The motor cluster of a surgical robot's turning head hangs from one plate. All positions are from the turning axis. Above is the spindle, with a 7 mm pilot 2 mm long and four M2 threads on an 11.5 mm circle. Below are four posts at ±15 mm fore and aft and ±19 mm across, each with a 5 mm pilot 1.5 mm long and an M3 screw from above. Two 16 mm motors stand up past the plate 30 mm to each side. A 17 mm encoder on a tall motor does so 34 mm in front; it needs guarding against knocks, and its lead must get out forward. A circuit board holder screws to the rear edge with two M2 screws, 18 mm apart. The plate also carries a 3 mm stop pin 20 mm behind the axis, which takes 45 N. Bending reaches about 0.75 N m. Quantity: four a year.

I mill this from 6061, 4 mm thick. That is enough for bending: the narrowest loaded section, between the side motors and less the centre hole and two screw holes, is 30 mm wide, and 750 / 80 gives 9 MPa. It also leaves room for M2 threads in the rear edge, 27 mm behind the axis.

The centre hole locates the spindle. Recesses 1.7 mm deep on the underside locate the posts, so the screws only clamp.

Round cut-outs of 9 mm radius clear the side motors by 1 mm. In front the plate grows into a ring round the encoder, 0.25 mm clear, so a knock on the tall motor is caught before it bends far. A 3.5 mm slit in the ring passes the lead.

The stop pin is pressed into a reamed hole through the full thickness.

The model, in CadQuery:

```python
"""Top plate."""

import math
import cadquery as cq

METRIC = {1.6: (0.35, 1.8, 3.5, 3, 1.6, 1.5), 2: (0.4, 2.4, 4.3, 3.8, 2, 1.5), 2.5: (0.45, 2.9, 5, 4.5, 2.5, 2), 3: (0.5, 3.4, 6, 5.5, 3, 2.5),
          4: (0.7, 4.5, 8, 7, 4, 3), 5: (0.8, 5.5, 9.5, 8.5, 5, 4), 6: (1, 6.6, 11, 10, 6, 5)}
DRILL_POINT = 140
LEAD_IN = 0.3
FIT = 0.02  # a dowel's hole is this much under where it is pressed in, and over where it locates


def corners(a, b, about=(0, 0)):
    return [(about[0] + i * a, about[1] + j * b) for i in (-1, 1) for j in (-1, 1)]


SPINDLE_PILOT = 7
PLATE_T = 4
POSTS = corners(15, 19)
TOP_BACK = -27
TURN_PIN = (-20, 0)
RING_SLIT = 3.5
POST_PILOT = 5
PILOT_L = 1.5
PITCH_MOTOR = (34, 0)
JAW_MOTORS = [(0, 30), (0, -30)]
PITCH_MOTOR_D = 24
PITCH_CAP_D = 17
JAW_MOTOR_D = 16
HOLDER_W = 28
HOLDER_SCREWS = (-9, 9)


def point_of(d, angle=DRILL_POINT):
    return d / 2 / math.tan(math.radians(angle / 2))


def tap(y, m, depth):
    """The cutter for a blind tapped hole in the back edge."""
    pitch = METRIC[m][0]
    core, drilled = m - pitch, depth + 3 * pitch
    return (
        cq.Workplane("XY", origin=(TOP_BACK, y, PLATE_T / 2))
        .polyline([(0, 0), (0, m / 2), (depth, m / 2), (depth, core / 2), (drilled, core / 2), (drilled + point_of(core), 0)])
        .close()
        .revolve(360, (0, 0, 0), (1, 0, 0))
    )


post_u, post_y = POSTS[-1]
flank = [(TOP_BACK, HOLDER_W / 2), (-post_u - 4, post_y + 4.5), (post_u + 4, post_y + 4.5), (PITCH_MOTOR[0] + 6, PITCH_MOTOR_D / 2 - 1.6)]

plate = (
    cq.Workplane("XY")
    .polyline(flank + [(x, -y) for x, y in flank[::-1]])
    .close()
    .extrude(PLATE_T)
    .edges("|Z")
    .filter(lambda e: abs(e.Center().x) < 20)
    .fillet(4)
)
plate = plate.union(cq.Workplane("XY").center(*PITCH_MOTOR).circle(PITCH_MOTOR_D / 2).extrude(PLATE_T))
plate = plate.cut(cq.Workplane("XY").center(*PITCH_MOTOR).circle(PITCH_CAP_D / 2 + 0.25).extrude(PLATE_T))
# passes the encoder's lead
plate = plate.cut(
    cq.Workplane("XY").center(*PITCH_MOTOR).rect(PITCH_MOTOR_D, RING_SLIT, centered=(False, True)).extrude(PLATE_T)
)
plate = plate.cut(cq.Workplane("XY").pushPoints(JAW_MOTORS).circle(JAW_MOTOR_D / 2 + 1).extrude(PLATE_T))

# post seats, from below
plate = (
    plate.faces("<Z")
    .workplane(origin=(0, 0, 0))
    .pushPoints(POSTS)
    .cskHole(POST_PILOT, POST_PILOT + 2 * LEAD_IN, 90, depth=PILOT_L + 0.2)
)

# spindle seat and screws, post screws and turn pin, from above
plate = (
    plate.faces(">Z")
    .workplane(origin=(0, 0, PLATE_T))
    .pushPoints([(0, 0)])
    .cskHole(SPINDLE_PILOT, SPINDLE_PILOT + 2 * LEAD_IN, 90)
    .polarArray(11.5 / 2, 45, 360, 4)
    .hole(METRIC[2][1])
    .pushPoints(POSTS)
    .hole(METRIC[3][1])
    .pushPoints([TURN_PIN])
    .cskHole(3 - FIT, 3 - FIT + 2 * LEAD_IN, 90)
)

for y in HOLDER_SCREWS:
    plate = plate.cut(tap(y, 2, 6))

result = plate
```
